The back of a carton lift's tower is closed with panels in two columns, so that loose packing cannot fall on the gangway behind. Design one panel; x is measured from the tower's centre line.

- Outer edge: a steel post with M5 threads at x 720, at mid-height and 500 mm above and below. A cable duct starts at x 738.
- Inner edge: rests on half of a 25 mm strip on the centre line, shared with the panel of the other column. The strip lies on the tower's side of the panels, and elastic glazing tape holds them to it.
- The panels repeat every 1,280 mm in height, with 25 mm strips behind the joints.
- A 30 mm cover strip goes over the outer edge, under the screws.
- 5 to 40 °C, fitted at about 20; the steel frame is true to 2 mm.
- One person fits it from a ladder.
- 300 a year.

Polycarbonate, 3 mm thick, does not shatter when something hits it, and a panel weighs 3.4 kg. Glass of 6 mm would weigh about 14, too much for one person on a ladder.

The panel is 733 × 1,276 mm. It starts 2 mm from the centre line and stops at x 735, short of the cable duct. With its neighbours that leaves joints of 4 mm. From 20 to 40 °C it grows about 1.4 mm more than the steel over its height, so the joints never close.

The three holes are 9 mm round M5 screws. Growth asks 0.5 mm along the height at the outer ones and, as the tape holds the inner edge, 0.8 mm across at all three; together that is 1 mm. The other 1 mm of the 2 mm play is for the frame's errors. Threads that are 2 mm out from one another ask all of it, with the panel set midway between them. The cover strip hides the wide holes and spreads the clamping. They lie 15 mm in from the edge, so the sheet does not tear out there.

A router cuts outline and holes from flat sheet without a tool of its own.

The part in CadQuery (millimetres):

```python
"""Rear panel. Its origin is the middle of the sheet, 368.5 from the tower's centre line; +x points to the post, and y runs along the height."""

import cadquery as cq

WIDTH = 1570
X_POST = WIDTH / 2
REAR_PITCH, PANEL_GAP, PANEL_T = 1280, 4, 3
REAR_SCREW_IN, REAR_SCREWS, PANEL_HOLE = 65, (-500, 0, 500), 9

low, high = PANEL_GAP / 2, X_POST - REAR_SCREW_IN + 15
middle = (low + high) / 2
w, h = high - low, REAR_PITCH - PANEL_GAP

result = (
    cq.Workplane("XY")
    .box(w, h, PANEL_T, centered=(True, True, False))
    .edges("|Z")
    .fillet(3)
    .faces(">Z")
    .workplane(origin=(0, 0, PANEL_T))
    .pushPoints([(X_POST - REAR_SCREW_IN - middle, y) for y in REAR_SCREWS])
    .hole(PANEL_HOLE)
)
```
